- Keeps a 19 kg battery in its bay in a mobile robot, and gives the bay's outer door something to hold on to.
- All positions lie on one level line, measured from the robot's centre line.
- Chassis tabs, 40 mm high and reaching out to 159 mm, have M5 threads at ±147.
- Two spacer rods, 19 mm in diameter with M6 threads, reach from this part to the battery at ±100.
- The door has two 12 mm magnets at ±60, and two tapered pegs, 6.6 mm at the root, at ±42.
- Hard braking in reverse, or a ramp, pushes the battery back with up to 60 N.
- One person removes it to change the battery.
- 50 a year.

The door's magnets settle the material: they need steel, and aluminium or stainless 304 wouldn't hold them. A flat bar of S235 then does both jobs, laser cut and zinc plated.

The battery's push arrives through the two rods, 47 mm inside the screws. That is 30 N × 47 mm = 1.4 N m on 33 × 3.04 mm beside a 7 mm hole, or 28 MPa, and the bar bends by about 0.4 mm at the rods, so a flat sheet is strong and stiff enough without folds.

The bar is 314 mm long, 10 mm past each screw, and as high as the chassis tabs. Its corners are rounded to 5 mm for the hands that lift it out.

Two M5 screws release it. The rods stay on it, held by M6 screws of their own. Holes of 7 mm at ±42 take the door's pegs, which carry the door's weight, so the magnets only have to pull.

The model, in build123d:

```python
"""Battery retainer. Its two posts hold the battery in its bay; the door's magnets cling to it.

Drawn where it stands in the robot: x is measured from the centre line, y points to the rear and z up.
The level line of all holes lies at z = 285, and the face that bears on the chassis tabs at y = 283.
"""

import math
from collections import namedtuple
from functools import cache
from build123d import *

PEG_HOLE_D = 7
SHEET_T = 3.04
BAY_END = 283
RETAINER_Z = 285
RETAINER_H = 40
RETAINER_SCREW_X = 147
RETAINER_POST_X = 100
PEG_X = 42
PITCH = {2: 0.4, 2.5: 0.45, 3: 0.5, 4: 0.7, 5: 0.8, 6: 1, 8: 1.25, 10: 1.5, 12: 1.75}
CLEAR = {3: 3.4, 4: 4.5, 5: 5.5, 6: 6.6, 8: 9, 10: 11}
SUNK_HEAD = 2.24  # ISO 10642: head over thread diameter
Bore = namedtuple("Bore", "kind place d depth")


def chamfered(corners):
    """Corners of a polygon; a third number breaks that corner by so much."""
    out = []
    for k, (u, v, *size) in enumerate(corners):
        for far in (corners[k - 1], corners[(k + 1) % len(corners)]) if size else ():
            share = size[0] / math.dist((u, v), far[:2])
            out.append((u + (far[0] - u) * share, v + (far[1] - v) * share))
        out += [] if size else [(u, v)]
    return out


def outline(corners, plane=Plane.XY):
    with BuildSketch(plane) as sketch:
        with BuildLine():
            Polyline(*chamfered(corners), close=True)
        make_face()
    return sketch.sketch


def half_section(corners):
    """(radius, z) corners of a round piece."""
    return outline(corners, Plane.XZ)


def pilot_depth(size, depth):
    return depth + 2 * PITCH[size]


@cache
def bore_tool(kind, d, depth):
    r, point = d / 2, 0.3 * d
    if kind == "blind":
        core = (d - PITCH[d]) / 2
        side = [(r, 0.2), (r, -depth), (core, -depth), (core, -pilot_depth(d, depth)), (0, -pilot_depth(d, depth) - 0.6 * core)]
    elif kind == "sunk":
        head, r = SUNK_HEAD * d / 2, CLEAR[d] / 2
        side = [(head + 0.2, 0.2), (r, r - head), (r, -depth), (0, -depth)]
    else:
        side = [(r, 0.2), (r, -depth), (0, -depth - point * (kind not in ("tap", "fine")))]
    with BuildPart() as tool:
        revolve(half_section([(0, 0.2), *side]).rotate(Axis.Z, 40), Axis.Z)
    return tool.part


def bores(holes):
    return [h.place * bore_tool(h.kind, h.d, h.depth) for h in holes]


def facing(at, way):
    return Plane(origin=at, z_dir=way).location


def clear(places, size, depth):
    """Clearance holes for screws whose heads bear at places."""
    return [Bore("drill", p, CLEAR[size], depth) for p in places]


RETAINER_FACE = BAY_END + SHEET_T
PEGS = [facing((x, RETAINER_FACE, RETAINER_Z), (0, -1, 0)) for x in (-PEG_X, PEG_X)]
SIDES = (1, -1)  # the robot's left is +x
DOWN = Rot(180, 0, 0)
RETAINER_POST_SCREWS = [facing((side * RETAINER_POST_X, RETAINER_FACE, RETAINER_Z), (0, 1, 0)) for side in SIDES]
RETAINER_SCREWS = [facing((side * RETAINER_SCREW_X, RETAINER_FACE, RETAINER_Z), (0, 1, 0)) for side in SIDES]

with BuildPart() as bar:
    with BuildSketch(Plane.XZ.offset(-RETAINER_FACE)):
        with Locations((0, RETAINER_Z)):
            RectangleRounded(2 * RETAINER_SCREW_X + 20, RETAINER_H, 5)
    extrude(amount=SHEET_T)
    add(bores(clear(RETAINER_SCREWS, 5, SHEET_T) + clear(RETAINER_POST_SCREWS, 6, SHEET_T) + [Bore("drill", p * DOWN, PEG_HOLE_D, SHEET_T) for p in PEGS]), mode=Mode.SUBTRACT)

result = bar.part
```
